Two of our pipe crawler's driven axles run without wheels, and their ends need a cover that turns with them and keeps grit off the shaft seal. That makes 300 a year.

Measure outward from the vehicle's middle. The side plate's face is at 43.5; a fixed boss, 30 mm in diameter, stands on it to 48 and holds the seal. The axle leaves the seal with a 30 degree cone, from 11.95 mm at 48.3 to 10 mm at 50. A 9 mm hexagon follows, to 53.7, with an M6 thread in its end. The screw has a head 3.3 high on an 18 x 1.6 washer, and neither may stick out. Tyres turn close by on both sides, so stay inside 60. Expect scraping along pipe walls, and sewage.

This is a round piece that scrapes along concrete in sewage, so it is turned from 303 stainless bar, with the hexagon broached.

The main job is keeping grit from the seal. A skirt of 31 mm bore reaches 3 mm over the boss with 0.5 mm all round, and the cavity's floor stays 0.5 off the boss's face. Dirt has to turn a corner through a narrow gap, and nothing rubs. The skirt ends at 45, 1.5 clear of the side plate.

A cone inside seats on the axle's cone and centres the cap; the hexagon makes it turn with the axle. The washer bears at 54, just beyond the axle's end, so the screw pulls the cap onto its cone. Washer and head need 4.9 mm, and the 20 mm pocket is 5 deep. The outside is 44 mm in diameter and ends at 59, with a 10 mm radius so that it slides off edges.

The model, in FreeCAD:

```python
"""Axle cap."""

import math

import FreeCAD as App
import Part
from FreeCAD import Vector

LAND = 0.05  # a seal's land is ground this much under the bearing that passes over it
PLATE_BOSS_D = 30
AXLE_D = 12
AXLE_HEX = 9
AXLE_HEX_X = 50
CAP_FACE = 54
AXLE_TIP_D, LAND_X = 10, (44, 48.3)  # a 30 degree cone leads the seal from the tip onto its land, and seats the cap
AXLE_CONE = (AXLE_D - LAND - AXLE_TIP_D) / (AXLE_HEX_X - LAND_X[1])
SKIRT_X, SKIRT_FLOOR, CAP_END = 45, 48.5, 59  # the caps end short of the tyres' shoulder lugs
HUB_SKIRT = [(AXLE_TIP_D + (AXLE_HEX_X - CAP_FACE) * AXLE_CONE, CAP_FACE), (AXLE_TIP_D + (AXLE_HEX_X - SKIRT_FLOOR) * AXLE_CONE, SKIRT_FLOOR),
             (PLATE_BOSS_D + 1, SKIRT_FLOOR, 0.3), (PLATE_BOSS_D + 1, SKIRT_X)]  # the axle's seat, and a dirt labyrinth over the plate's boss
AXLE_CAP = [*HUB_SKIRT, (44, SKIRT_X, -0.5), (44, CAP_END, 10), (20, CAP_END, -0.6), (20, CAP_FACE, 0.5)]


def outline(points):
    """A polygon in the XZ plane through (u, v) or (u, v, corner): a fillet's radius, or a chamfer's length as a negative."""
    places = [Vector(p[0], 0, p[1]) for p in points]
    starts, ends, corners = [], [], []
    for i, point in enumerate(points):
        place = places[i]
        corner = point[2] if len(point) == 3 else 0
        if corner == 0:
            starts.append(place)
            ends.append(place)
            corners.append(None)
            continue
        back = (places[i - 1] - place).normalize()
        ahead = (places[(i + 1) % len(places)] - place).normalize()
        half = back.getAngle(ahead) / 2
        length = corner / math.tan(half) if corner > 0 else -corner
        start, end = place + back * length, place + ahead * length
        if corner > 0:
            middle = place + (back + ahead).normalize() * (corner / math.sin(half) - corner)
            corners.append(Part.Arc(start, middle, end).toShape())
        else:
            corners.append(Part.LineSegment(start, end).toShape())
        starts.append(start)
        ends.append(end)

    edges = []
    for i, corner in enumerate(corners):
        edges.append(Part.LineSegment(ends[i - 1], starts[i]).toShape())
        if corner:
            edges.append(corner)
    return Part.Face(Part.Wire(edges))


def section(profile):
    """Half the section of a round piece, to be revolved about z."""
    return outline([(p[0] / 2, *p[1:]) for p in profile])


def hexagon(across, z):
    radius = across / 2 / math.cos(math.pi / 6)
    points = [Vector(radius * math.cos(i * math.pi / 3), radius * math.sin(i * math.pi / 3), z) for i in range(6)]
    return Part.Face(Part.makePolygon(points + points[:1]))


cap = section(AXLE_CAP).revolve(Vector(0, 0, 0), Vector(0, 0, 1), 360)
cap = cap.cut(hexagon(AXLE_HEX, SKIRT_FLOOR).extrude(Vector(0, 0, CAP_END - SKIRT_FLOOR)))

result = cap.removeSplitter()
Part.show(result)
```
